- Job: a stub on a vanity's steel leg that carries and locates the end of a horizontal rail, which can be taken off.
- Datum: the leg's face, 20 mm wide with 2.5 mm corner radii, on the rail's axis. The stub stands out from it.
- The rail is square tube, 20 mm outside and 17 mm inside, with 1 mm inner corner radii. Its end must close against the leg.
- Two M6 x 10 screws enter level through one 1.5 mm rail wall, the side wall that faces the vanity's middle, 15 and 35 mm from the leg. The stub lies against that wall, so its axis is 0.5 mm nearer to it than the rail's.
- Load: at most 1,460 N downward, when a 135 kg adult sits to one side on the vanity's front edge, 38 mm ahead of the rail. At worst it bears at the stub's far end.
- Damp room; the leg and stub are coated together.
- 24,000 a year.

The rail has to slide on and close against the leg, so nothing may stand outside its 17 mm bore, the weld included. I weld on 16 mm square S235 bar, which leaves 1 mm of play in all, with 1 mm corners.

An ordinary fillet weld round the bar would hold the rail off the leg. The root is therefore bevelled at 30 degrees on all four sides, from 10 mm square at the leg to the full 16 mm about 5 mm out. The weld fills the bevel and is dressed flush.

A length of 50 mm puts 15 mm of bar beyond the outer screw. With 1,460 N at the tip, the root sees 73 Nm. Only the weld carries it there, as the 10 mm core just butts against the leg: a frame 16 mm square outside and 10 mm inside, with 579 mm³. That makes about 126 MPa, a little over half the steel's yield of 235 MPa. The bar is solid, so the M6 threads are cut straight into it, right through, and the screws get 8.5 mm of thread. It is sawn, bevelled, drilled, tapped and tumbled.

The model, in CadQuery:

```python
"""Rail tab.

X runs out from the leg's face. Z is level, not up: it runs along the screws, toward the rail wall that they enter.
The origin is on the tab's own axis, 0.5 mm from the rail's axis toward that wall.
"""

import math

import cadquery as cq

TAB_SCREWS = (15, 35)
TAB_L = 50
TAB = 16
TAB_R = 1
TAB_ROOT = 10
TAB_BEVEL = 30

# A spigot that fills the rail, which two M6 screws clamp to it; its root is bevelled all round, so the weld to the leg stays within the bar
bevel_end = TAB_ROOT + 2 * TAB_L * math.tan(math.radians(TAB_BEVEL))
bevel = (
    cq.Workplane("YZ")
    .rect(TAB_ROOT, TAB_ROOT)
    .workplane(offset=TAB_L)
    .rect(bevel_end, bevel_end)
    .loft(ruled=True)
)
tab = (
    cq.Workplane("XY")
    .box(TAB_L, TAB, TAB, centered=(False, True, True))
    .edges("|X")
    .fillet(TAB_R)
    .intersect(bevel)
    .copyWorkplane(cq.Workplane("XY", origin=(0, 0, TAB / 2)))
    .pushPoints([(x, 0) for x in TAB_SCREWS])
    .hole(6)
)

result = tab
```
